This insulating base carries the supply side of a three-pole switch, 60 A at 600 V, on an earthed steel pan, and has to keep the arcs of neighbouring poles apart; 3,000 a year. Poles are 41.3 mm apart; from the middle pole, the box's bottom and the pan's face, M4 screws enter the pan at (0, 193), (-30.3, 274) and (52.3, 274), and a 24 mm rotor with the blades, fitted from the front, turns on an axis 257 high and 32.5 out; it is grooved to 18 mm at the barriers between the poles, and its right end is 20 mm. The blades reach 61 mm from the axis and stand open at 38 degrees from straight out. An arc shield, which the installer fits, is screwed on at (11.5, 276), 40 out. In each pole, M5 screws clamp a jaw and a 12 mm wide lug 10.5 to the right, 288.5 high and 12.5 out, and a fuse clip's 18 mm wide straps at 0, 230.5 and 16.5 out; a 3.5 mm tapping screw also holds the jaw, 9 to the left and 289 high; the lug's wire screw, 17 mm above its M5, is tightened to 5.65 N m, and a fuse puller's 16 x 4 mm stem slides at height 211, with a 10 mm wide toe that reaches up to 223.5. The load base below can be set higher for class J fuses; two of its fins, 2.2 mm thick and 17.6 either side of the middle pole, then reach up to 208.4.

Arcs burn beside this part, so it is glass-filled polyester (BMC), which resists heat and tracking. It is compression moulded round six brass M5 nuts, so the current joints do not rely on plastic threads. Under each jaw's nut, 4.5 mm of plastic remain before the pan, and 3 mm under the hole of its tapping screw.

Barriers 3.1 mm thick at the foot, 2.1 at the top and up to 60 high part the poles, 27.5 mm higher than the rotor's axis. Their notches open to the front, so the rotor drops in with its blades fitted. Round each jaw, walls 40 mm high form an arc chamber with a vent notch. The open blades' ends stand 32.5 + 61 cos 38° = 81 mm out, 21 beyond the barriers, so these do not keep the arcs apart by themselves: the switch must not be used before the arc shield is fitted.

Tightening a wire pushes the lug sideways: 5.65 N m over 17 mm is about 330 N. A rib on the right, the side it turns toward, stands 0.4 mm from the lug and backs onto the barrier.

Solid seats would cure slowly and sink, so they are cored from behind to a 4 mm skin. Walls have 0.5 degrees of draft. A slot in each pole guides the puller's stem with 0.35 mm a side at its mouth and 0.23 at its floor.

The model, in FreeCAD:

```python
"""Line base."""

from math import cos, radians, sin, tan
import FreeCAD as App
import Part
from FreeCAD import Vector

SHEET = 1.5
PAN_T = 3
DIMPLE = 2
PAN = SHEET + DIMPLE + PAN_T  # depth of the pan's face
POLE = 41.3
POLES = (-POLE, 0, POLE)
LINE_Z = (206, 326)
FLOOR, FOOT, BARRIER, BARRIER_H = 3, 4, 3.1, 60
NUT_D = 8
NUT_L = 8
LINE_FIXINGS = [(0, 193), (-POLE + 11, 274), (POLE + 11, 274)]
SHIELD_BOSS = (11.5, 276)
AXIS_DEPTH = 39
AXIS_Z = 257
ROTOR_R = 12
NECK_R = 8
JOURNAL_R = 10
STRAP_T = 1.5
STRAP_W = 18
JAW_SEAT = 19
JAW_SCREW, LINE_SCREW = (-9, 289), (10.5, 288.5)
UPPER_Z = 230.5
CLIP_SEAT = 26
LUG_W = 12
PULLER_Z = 211
STEM_W = 16
TOE_W = 10
TOE_L = 12.5


def polar(r, angle):
    return Vector(0, r * cos(radians(angle)), r * sin(radians(angle)))


STRAP_SEAT = CLIP_SEAT - 2 * STRAP_T
LINE_NUTS = [(x + LINE_SCREW[0], LINE_SCREW[1], JAW_SEAT - PAN) for x in POLES] + [(x, UPPER_Z, STRAP_SEAT - PAN) for x in POLES]


def rounded(x0, x1, y0, y1, z, r):
    """A rectangular wire at z, with rounded corners."""
    edges = []
    centres = [(x1 - r, y0 + r, -90), (x1 - r, y1 - r, 0), (x0 + r, y1 - r, 90), (x0 + r, y0 + r, 180)]
    last = Vector(x0 + r, y0, z)
    for x, y, start in centres:
        a, b, c = [Vector(x + r * cos(radians(t)), y + r * sin(radians(t)), z) for t in (start, start + 45, start + 90)]
        edges.append(Part.LineSegment(last, a).toShape())
        edges.append(Part.Arc(a, b, c).toShape())
        last = c
    return Part.Wire(edges)


def pad(x0, x1, y0, y1, z0, z1, draft, r=0):
    """A rectangular block from z0 to z1, narrowing by the draft."""
    x0, x1 = sorted((x0, x1))
    height = abs(z1 - z0)
    d = height * tan(radians(draft))
    if r:
        ends = [rounded(x0, x1, y0, y1, z0, r), rounded(x0 + d, x1 - d, y0 + d, y1 - d, z1, r - d)]
        return Part.makeLoft(ends, True, True)
    # a wedge narrows along its own y, which is turned to point up or down
    way = 1 if z1 > z0 else -1
    low, high = sorted((-way * y0, -way * y1))
    block = Part.makeWedge(x0, 0, low, low + d, x0 + d, x1, height, high, high - d, x1 - d)
    block.Placement = App.Placement(Vector(0, 0, z0), App.Rotation(Vector(1, 0, 0), way * 90))
    return block


def pin(at, d, z0, z1, draft=0):
    """A round pin from z0 to z1, d across at z0, narrowing by the draft."""
    base, height = Vector(at[0], at[1], z0), abs(z1 - z0)
    axis = Vector(0, 0, 1 if z1 > z0 else -1)
    if not draft:
        return Part.makeCylinder(d / 2, height, base, axis)
    return Part.makeCone(d / 2, d / 2 - height * tan(radians(draft)), height, base, axis)


def cored(places, d, mouth, end, draft=0.6):
    """Holes that a mould's pins form: d across at the mouth."""
    return [pin(place, d, mouth, end, draft) for place in places]


def wall(x0, x1, y0, y1, top):
    return pad(x0, x1, y0, y1, 0, top, 0.5)


def across(wire, x, width):
    """Extrudes a (y, z) wire along x, about x."""
    face = Part.Face(wire)
    face.translate(Vector(x - width / 2, 0, 0))
    return face.extrude(Vector(width, 0, 0))


def saddle(r):
    """The notch in a barrier that the rotor lies in."""
    centre = Vector(0, AXIS_Z, AXIS_DEPTH - PAN)
    a, b, c = [centre + polar(r, angle) for angle in (187, 270, 353)]
    arc = Part.Arc(a, b, c).toShape()
    points = [c, c + polar(32, 83), a + polar(32, 97), a]
    lines = [Part.LineSegment(p, q).toShape() for p, q in zip(points, points[1:])]
    return Part.Wire([arc] + lines)


def nut_seats(places):
    return [pin((x, y), NUT_D, top - NUT_L, top) for x, y, top in places]


(y0, y1), edge, half = LINE_Z, 1.5 * POLE, BARRIER / 2
jaw_seat, strap_seat, chamber = JAW_SEAT - PAN, STRAP_SEAT - PAN, 40

barriers, notches = [], []
for x in (-POLE / 2, POLE / 2):  # barriers between the poles, falling toward the line end
    barriers.append(wall(x - half, x + half, y0 - 6, y1, BARRIER_H))
    fall = [(y1 - 3, chamber), (y1 + 1, chamber), (y1 + 1, BARRIER_H), (292, BARRIER_H), (y1 - 3, chamber)]
    notches.append(across(Part.makePolygon([Vector(0, y, z) for y, z in fall]), x, 4))
    notches.append(across(saddle(NECK_R + 1.3), x, 4))
for x, r in (-edge, ROTOR_R), (edge, JOURNAL_R):
    barriers.append(wall(x - half, x + half, y0, y1, BARRIER_H))
    notches.append(across(saddle(r + 0.3), x, 4))
body = barriers[0].fuse(barriers[1:]).cut(notches)

walls, pins, cuts = [], [], []
walls.append(wall(-edge, edge, y0, y1, FLOOR))
walls.append(wall(-9.5, 9.5, 188, y0 + 1, FOOT))
for x in (-8.2, 8.2):
    walls.append(wall(x - 1.3, x + 1.3, 188, y0 + 1, 12))
for x in POLES:
    left, right = x - POLE / 2, x + POLE / 2
    walls += [
        wall(left, right, 279.5, y1, jaw_seat),
        wall(left, x + 4.2, y1 - 3, y1, chamber),  # arc chamber round the jaw, with its vent notch and ejector pads
        wall(x + 1.5, x + 4.2, 296.5, y1, chamber),
        wall(x - 0.5, right, 279, 281.8, chamber),
    ]
    cuts.append(pad(x - 15, x - 8.5, y1 - 4, y1 + 1, chamber, chamber - 5, 1))
    for at in (x - 18, y1 - 2.5), (x + 1.5, y1 - 2.5), (x + 11, 280.3):
        pins.append(pin(at, 4.2, 0, chamber, 0.5))
    walls += [
        wall(x + LINE_SCREW[0] + LUG_W / 2 + 0.3, right, 298, 312, jaw_seat + 5),  # keeps the lug from turning
        wall(left, right, y0, 245, strap_seat),
        wall(left, x - STRAP_W / 2 - 0.2, 242.3, 245, 36),
        wall(x + STRAP_W / 2 + 0.2, right, 242.3, 245, 36),
    ]
    # guide of the fuse puller, and coring from behind
    cuts.append(pad(x - STEM_W / 2 - 0.35, x + STEM_W / 2 + 0.35, PULLER_Z - 2.35, PULLER_Z + 2.35, strap_seat, FLOOR, 0.5))
    cuts.append(pad(x - TOE_W / 2 - 0.4, x + TOE_W / 2 + 0.4, PULLER_Z, PULLER_Z + TOE_L + 0.4, strap_seat, FLOOR, 0.5))
    for side in (-1, 1):
        cuts.append(pad(x + side * 8.5, x + side * 18.5, 217, 241, 0, strap_seat - 4, 1, 1.5))
    cuts.append(pad(x - 18, x + 18, 295, y1 - 4, 0, jaw_seat - 4, 1, 1.5))
    cuts += cored([(x + JAW_SCREW[0], JAW_SCREW[1])], 3, jaw_seat, FLOOR)
for side in (-1, 1):  # take the load base's fins when it is set for class J fuses
    cuts.append(pad(side * (POLE / 2 - half - 0.1), side * (POLE / 2 - half - 3), y0 - 1, y0 + 3, strap_seat, 0, 0.5))
pins.append(pin(SHIELD_BOSS, 9, 0, chamber, 0.5))  # boss for an arc shield's screw
cuts += cored([SHIELD_BOSS], 3.6, chamber, chamber - 12)
for at in LINE_FIXINGS[1:]:
    pins.append(pin(at, 11, 0, FOOT))
cuts += cored(LINE_FIXINGS, 5, FOOT, 0)
cuts += nut_seats(LINE_NUTS)

body = body.fuse(walls).removeSplitter()
body = body.fuse(pins).removeSplitter()
result = body.cut(cuts).removeSplitter()
Part.show(result)
```
